This bracket stands on a small robot car's chassis plate and holds one gearmotor, which carries a driven wheel. Take the plate's top face as z = 0, midway between the bracket's two screw holes.

- Plate: 3 mm thick, two 3.1 mm holes 9 apart, for M3 x 8 screws driven from below.
- Gearbox: its flat side stands upright, parallel to the line of those holes and 2.5 mm outboard of it. Two M3 x 30 bolts pass through it at z = 3.25 and 20.75, midway between the plate's holes. The gearbox is 18.8 thick and the nuts 2.4, so 8.8 mm is left for you.
- Load at the wheel's contact, 41 mm outboard, 20 along the holes' line, z = −18: 5.2 N upward; at stall also 2.7 N fore-and-aft and sideways.

The wheel should not toe in or out by more than a degree. Indoor use; 80,000 a year.

Two screws come from below and two bolts cross them, so the part is a small upright block with holes in two directions. I extrude a 14 x 5 mm bar in 6063-T6 with both screw ports in its section. The saw then makes the block, and only tapping and two cross holes remain. Each port opens to the side through a 1.2 mm slit, so the die needs no cores for closed holes.

The length is 24 mm, which leaves 1.7 mm beyond each bolt hole. The M3 threads are 7 deep, and the screws use 5 of that.

The wheel tips the block over its 5 mm foot: (5.2 x 43.5 + 2.7 x 18) / 2.5 = 110 N, or 55 N a screw. Its 20 mm offset and the fore-and-aft push shift (5.2 x 20 + 2.7 x 18) / 9 = 17 N onto one of them. That 72 N is light for M3 in aluminium, even though the slit takes about an eighth of the thread. The bolt holes are 3.1, a close fit. The plate's 3.1 holes, 9 apart, don't hold the toe by themselves: an M3 thread may measure only 2.87, and (3.1 - 2.87) / 9 lets the block turn by about 1.5 degrees, where one is allowed. So a jig must hold the block's 14 mm face in line with the car, within 0.2 mm from end to end, while the two screws are tightened; that keeps toe to about 0.8 degrees.

CAD program (build123d, mm):

```python
"""Motor bracket."""

from build123d import *

WHEEL_R = 30
MOUNT_PITCH = 17.5
DECK_T = 3
LOWER_Z = 15
TAP_DRILL = 2.5
LOWER_TOP = LOWER_Z + DECK_T
M3_CLOSE = 3.1  # the bolts in these holes locate the gearbox
BRACKET_T, BRACKET_H, BRACKET_SLIT = 5, 24, 1.2
BRACKET_W, BRACKET_PORTS, BRACKET_THREAD = 14, 9, 7
BASE = (Align.CENTER, Align.CENTER, Align.MIN)


def bracket_section():
    """An extruded bar with two open screw ports."""
    with BuildSketch() as section:
        RectangleRounded(BRACKET_W, BRACKET_T, 0.8)
        with GridLocations(BRACKET_PORTS, 1, 2, 1):
            Circle(TAP_DRILL / 2, mode=Mode.SUBTRACT)
        with GridLocations(BRACKET_W, 1, 2, 1):
            Rectangle(BRACKET_W - BRACKET_PORTS, BRACKET_SLIT, mode=Mode.SUBTRACT)
    return section.sketch


def bracket_holes():
    return [WHEEL_R - LOWER_TOP + side * MOUNT_PITCH / 2 for side in (1, -1)]


with BuildPart() as part:
    extrude(bracket_section(), BRACKET_H)
    with GridLocations(BRACKET_PORTS, 1, 2, 1):
        Cylinder(1.5, BRACKET_THREAD, align=BASE, mode=Mode.SUBTRACT)  # M3
    with Locations(*[Pos(0, 0, z) * Rot(90, 0, 0) for z in bracket_holes()]):
        Hole(M3_CLOSE / 2)

result = part.part
```
